Inside the wrist, a mitre gear drives the input of the last reducer. The gear has a 14 mm bore and the reducer a flat hollow end; this part joins them.

Count from the point where the two gear axes cross. The gear's bore runs from 16 to 37 mm, with a keyway for a 5 × 5 × 16 mm key. An M5 set screw in the gear's hub presses on the shaft and keeps the gear from sliding off. A shim, 0.5 mm thick and Ø20 outside, goes behind it to set the mesh. The reducer's input ends at 58.5 mm, where it stands 6 mm out of the housing, with a Ø34 rim outside and six M3 threads, 5 mm deep, on a 27.5 mm circle. The room round the part is at least Ø56.

It turns at about 3,100 rpm with up to 1.3 N m. The gear pushes sideways with roughly 100 N, and only the reducer's input supports it. Stiff grease surrounds everything. One goes into each of 600 robots a year.

With no bearing of its own, the stub must run true from the reducer's rim. A recess, Ø34 and 3 mm deep, fits over that rim, and six M3 screws hold a Ø40 flange with 6 mm of metal under their heads.

The gear sits on a Ø13.99 journal with a shoulder at 37.5 mm, which leaves exactly the shim behind it. The journal has a pocket for the key. Behind the shim the stub thickens to Ø19. That backs the shim and still leaves 1.5 mm beside the M3 heads, which go in before the gear. A lathe tool leaves a radius of 0.2 mm or more where the journal meets this shoulder, and the shim, with only 0.05 mm of play round the journal, would ride on it. So the shoulder's face is relieved round the journal, out to Ø16 and 0.3 mm deep. I cut the relief with a 0.2 mm tip, which keeps the radius 0.1 mm clear of the shim, and the shim still bears on a ring 1 mm wide. An undercut in the journal, 1 mm wide, would be wider than the shim, which could drop in and ride on the undercut's own corner.

The sideways push acts about 20 mm ahead of the journal's root: 100 N × 20 mm on Ø13.99 is 7.4 MPa, low even if the relief's corner or the key's pocket triples it, so stiffness and fit matter more than strength. I turn the stub from C45 bar, bore the recess, drill the flange and mill the key's pocket.

The model, in FreeCAD:

```python
"""Mitre stub."""

import math
import FreeCAD as App
import Part
from FreeCAD import Vector


def polar(radius, angle):
    return radius * math.cos(math.radians(angle)), radius * math.sin(math.radians(angle))


def circle_of(count, diameter, first=0):
    return [polar(diameter / 2, first + 360 * k / count) for k in range(count)]


WRIST = 122
EDGE = 0.5  # chamfer of turned edges
CLEAR = {3: 3.4}
SMALL_KEY = (5, 5, 16)  # width, height, length
KEY_DEPTH = {5: (3, 2.3), 8: (4, 3.3)}  # DIN 6885: in the shaft, in the hub
KEY_END = 3  # from the key to the shaft's end
WAVE_20_BACK = 25.5
WAVE_20_OUT = 19
WAVE_20_INPUT_D = 34
WAVE_20_INPUT_HOLES = circle_of(6, 27.5)
WAVE_STUB = 6
MITRE_TOE = 15
MITRE_BACK = 37
MITRE_SHIM = (14.1, 20, 0.5)  # DIN 988, chosen from 0.1 to 1 thick: it sets a mitre's mesh
MITRE_SEAT = MITRE_BACK + MITRE_SHIM[2]
SHAFT_END = 14
COLLAR_D = 19
RELIEF = (16, 0.3)  # across and deep, in the shoulder's face: the radius that turning leaves lies in it, clear of the shim
MITRE_KEY = MITRE_TOE + KEY_END + SMALL_KEY[2] / 2
FLANGE_D = 40
FLANGE_T = 13  # thickness of the flange on the reducer's output
CASE_6_X = WRIST - FLANGE_T - WAVE_20_OUT
STUB_FACE = CASE_6_X - WAVE_20_BACK - WAVE_STUB


def turn(profile):
    """A turned piece about z, from corners (radius, z)."""
    points = [Vector(r, 0, z) for r, z in profile]
    face = Part.Face(Part.makePolygon(points + points[:1]))
    return face.revolve(Vector(0, 0, 0), Vector(0, 0, 1), 360)


def key_seat(d, key, middle):
    """The pocket of a round-ended key in a shaft along z; it looks along x."""
    width, _, length = key
    x = d / 2 - KEY_DEPTH[width][0]
    r = width / 2
    low, high = middle - length / 2 + r, middle + length / 2 - r
    wire = Part.Wire([
        Part.LineSegment(Vector(x, r, low), Vector(x, r, high)).toShape(),
        Part.Arc(Vector(x, r, high), Vector(x, 0, high + r), Vector(x, -r, high)).toShape(),
        Part.LineSegment(Vector(x, -r, high), Vector(x, -r, low)).toShape(),
        Part.Arc(Vector(x, -r, low), Vector(x, 0, low - r), Vector(x, r, low)).toShape(),
    ])
    return Part.Face(wire).extrude(Vector(KEY_DEPTH[width][0] + 1, 0, 0))


shaft_r = (SHAFT_END - 0.01) / 2
collar_r = COLLAR_D / 2
flange_r = FLANGE_D / 2
input_r = WAVE_20_INPUT_D / 2
under, top = STUB_FACE - 6, STUB_FACE + 3

stub = turn([
    (0, MITRE_TOE),
    (shaft_r - EDGE, MITRE_TOE),
    (shaft_r, MITRE_TOE + EDGE),
    (shaft_r, MITRE_SEAT + RELIEF[1]),
    (RELIEF[0] / 2, MITRE_SEAT + RELIEF[1]),
    (RELIEF[0] / 2, MITRE_SEAT),
    (collar_r - EDGE, MITRE_SEAT),
    (collar_r, MITRE_SEAT + EDGE),
    (collar_r, under),
    (flange_r - EDGE, under),
    (flange_r, under + EDGE),
    (flange_r, top - EDGE),
    (flange_r - EDGE, top),
    (input_r + EDGE, top),
    (input_r, top - EDGE),
    (input_r, STUB_FACE),
    (0, STUB_FACE),
])

# screw holes
holes = [Part.makeCylinder(CLEAR[3] / 2, 8, Vector(x, y, STUB_FACE - 7)) for x, y in WAVE_20_INPUT_HOLES]

result = stub.cut(holes + [key_seat(SHAFT_END, SMALL_KEY, MITRE_KEY)])
Part.show(result)
```
